A servo motor raises a robot's tool shaft through a toothed belt. Design the pulley on the motor.

Datum: motor flange face, distances along the shaft.

- Shaft: 14 mm, ends at 30 mm, with a 17 mm shoulder at 6 mm and a 5 mm key standing 9 mm from the axis. An M5 thread in its end takes a screw with a 20 mm washer.
- Belt: 3 mm pitch round-toothed, 12 mm wide, running from 15.5 to 27.5 mm. It drives a 48-tooth pulley without rims, at 1.5 motor turns to one.
- Two loose guide rims, 24 mm bore and 1.5 mm thick, must be held beside the belt.
- Peak torque 1.91 N m, reversing, at up to 5,600 rpm.
- Dry, indoors; 1,500 a year.

The ratio gives 32 teeth, 29.8 mm over the tips. At a pitch radius of 15.3 mm the peak belt pull is 1.91 / 0.0153 = 125 N. The pulley is turned from 6061-T6, which keeps the inertia on the motor low. Its grooves are drilled and milled, and the keyway is broached.

The toothed face is 13 mm wide for the 12 mm belt. At each end of it is a 24 mm seat. The rims are slipped on after the teeth are cut, and a small bead is rolled over each, so no screws or glue are needed.

A hub reaches back to the shaft's shoulder at 6 mm. The other end stands at 30.5 mm, 0.5 mm past the shaft. The end screw and washer therefore clamp the pulley against the shoulder rather than bottoming on the shaft.

The key takes the reversing torque. The hub keeps about 2.4 mm of wall over the keyway's corners.

The model, in FreeCAD:

```python
"""Lift pulley. z = 0 is the toothed face's outer end, 28 mm from the motor's flange face, and z runs back toward the flange."""

import math
import FreeCAD as App
import Part
from FreeCAD import Vector

PLAY = 0.03


def polar(r, angle):
    return Vector(r * math.cos(math.radians(angle)), r * math.sin(math.radians(angle)), 0)


FRAME_60 = dict(side=60, spigot=50, spigot_h=3, circle=70, screw=5, flange=7, shaft=14, shaft_l=30, journal=17, step=6, rotor=29,
                bearing=(35, 10), key=(16, 5), key_top=9)
KEY_W, KEYWAY_TOP = FRAME_60["key"][1], 9.3  # DIN 6885 key on a 14 mm shaft
HIGH_PAD_Z = 329
H3M = dict(pitch=3, line=0.38, back=1.2, deep=1.3, root=0.9, tip=0.25)
LIFT_TEETH = (32, H3M)
RIM_T = 1.5
LIFT_SEAT = 24
LIFT_FACE_W = 13
SEAT_L = RIM_T + 1
BEAD = 0.8
LIFT_PULLEY_Z = 306
LIFT_PLATE = (64, 105, 5)


def section(*corners):
    """The half section of a round piece, from (diameter, z) corners."""
    points = [Vector(d / 2, 0, z) for d, z in corners]
    return Part.Face(Part.makePolygon(points + points[:1]))


def toward(start, end, length):
    return start + (end - start).normalize() * length


def crossing(a, radius_a, b, radius_b):
    """Where two circles cross, to the left of the line from a to b."""
    way = b - a
    along = (radius_a**2 - radius_b**2 + way.Length**2) / (2 * way.Length)
    return toward(a, b, along) + Vector(-way.y, way.x, 0).normalize() * math.sqrt(radius_a**2 - along**2)


def across(point):
    return Vector(point.x, -point.y, 0)


def turned(point, angle):
    return App.Rotation(Vector(0, 0, 1), angle).multVec(point)


def keyway(z0, z1, top=KEYWAY_TOP):
    return Part.makeBox(top, KEY_W, z1 - z0, Vector(0, -KEY_W / 2, z0))


def pulley_d(teeth):
    count, belt = teeth
    return count * belt["pitch"] / math.pi - 2 * belt["line"]


def groove_centres(teeth):
    """The centres of the first groove's root, and of the tip rounding to its left, which touches it and the outside diameter."""
    belt, r = teeth[1], pulley_d(teeth) / 2
    root = Vector(r - belt["deep"] + belt["root"], 0, 0)
    return root, crossing(Vector(0, 0, 0), r - belt["tip"], root, belt["root"] + belt["tip"])


def toothed_outline(teeth):
    """Lands, rounded tips and round grooves."""
    (count, belt), (root, tip), r = teeth, groove_centres(teeth), pulley_d(teeth) / 2
    flank, land = toward(tip, root, belt["tip"]), toward(Vector(0, 0, 0), tip, r)
    bend = toward(tip, (flank + land) * 0.5, belt["tip"])
    arcs = [(across(land), across(bend), across(flank)), (across(flank), root - Vector(belt["root"], 0, 0), flank), (flank, bend, land),
            (land, polar(r, 180 / count), turned(across(land), 360 / count))]
    edges = [Part.Arc(*[turned(corner, 360 * k / count) for corner in arc]).toShape() for k in range(count) for arc in arcs]
    return Part.Face(Part.Wire(edges))


def tooth_gaps(teeth, face):
    ring = Part.makeCylinder(pulley_d(teeth) / 2 + 2, face)
    return ring.cut(toothed_outline(teeth).extrude(Vector(0, 0, face)))


def blank_d(teeth):
    """The blank is turned so large that the grooves can be drilled in it."""
    return math.ceil(2 * (groove_centres(teeth)[0].x + teeth[1]["root"] + 0.3))


def plain_bore(d, z0, z1):
    return [(d + 0.6, z0), (d, z0 + 0.3), (d, z1 - 0.3), (d + 0.6, z1)]


def rimmed_profile(teeth, face, seat_d, hub, rolled):
    """A pulley's blank with a seat for a rim at each end of its teeth; once the rims are on, a bead is rolled over each."""
    d = blank_d(teeth)
    low = [(seat_d - BEAD, -SEAT_L), (seat_d + BEAD, -RIM_T), (seat_d, -RIM_T)] if rolled else [(seat_d - 0.4, -SEAT_L), (seat_d, 0.2 - SEAT_L)]
    high = [(diameter, face - z) for diameter, z in low[::-1]] if rolled else [(seat_d, face + SEAT_L)]
    return [*low, (seat_d, 0), (d, 0), (d, face), (seat_d, face), *high, *hub]


def long_hub(seat_d, face, end_d, length, rolled):
    return [(seat_d, face + SEAT_L)] * rolled + [(seat_d, length - 1), (end_d, length - 0.4), (end_d, length)]


def lift_pulley_profile(rolled):
    seat_d = LIFT_SEAT - PLAY
    return rimmed_profile(LIFT_TEETH, LIFT_FACE_W, seat_d, long_hub(seat_d, LIFT_FACE_W, 22, LIFT_PULLEY_L, rolled), rolled), plain_bore(FRAME_60["shaft"], -SEAT_L, LIFT_PULLEY_L)


LIFT_FACE_Z = HIGH_PAD_Z + LIFT_PLATE[2]
LIFT_PULLEY_L = LIFT_FACE_Z - FRAME_60["step"] - LIFT_PULLEY_Z
rolled = True

outside, inside = lift_pulley_profile(rolled)
pulley = section(*outside, *inside[::-1]).revolve(Vector(0, 0, 0), Vector(0, 0, 1), 360)
pulley = pulley.cut(tooth_gaps(LIFT_TEETH, LIFT_FACE_W))
pulley = pulley.cut(keyway(-SEAT_L, LIFT_PULLEY_L))

result = pulley
Part.show(result)
```
